- Two of these sit side by side between a small robot's battery door and the end of its pack. They keep the pack from rattling.
- The gap that each fills is 4 mm with the longest pack and 7 mm with the shortest.
- Pack end: 35 mm wide, 18 mm high. The pads' centres are 25 mm apart and 6 mm above its lower edge.
- The pack's leads leave the same end. The lowest core is 12 mm above the lower edge and must not be pressed.
- The pads stay on the door when it is taken off.
- Load: an 85 g pack on a 25 degree slope, 0.35 N shared by two.
- Temperature up to 55 °C, dry.
- 20 a year.

The gap varies by 3 mm between packs, so the pad has to be soft and thicker than the largest gap. At 8 mm it is squeezed by 1 mm on the shortest pack and by 4 mm, half its thickness, on the longest. A 7 mm pad would only just touch the short pack and let it rattle.

The pad is 12 mm wide and 9 mm high. Centred 6 mm above the pack's lower edge, it reaches up to 10.5 mm and stays 1.5 mm below the leads.

I cut it by laser from self-adhesive foam sheet, which needs no die and sticks to the door by its own backing. The corners are rounded to 1 mm.

The model, in CadQuery:

```python
"""Battery pad. Two on the door press the pack against the bay's end, and take up its length's scatter."""

import cadquery as cq

PAD_W = 12
PAD_H = 9
PAD_T = 8
FOAM_R = 1
length = PAD_W
width = PAD_H
thickness = PAD_T

result = (
    cq.Workplane("XY")
    .rect(length, width)
    .extrude(thickness)
    .edges("|Z")
    .fillet(FOAM_R)
)
```
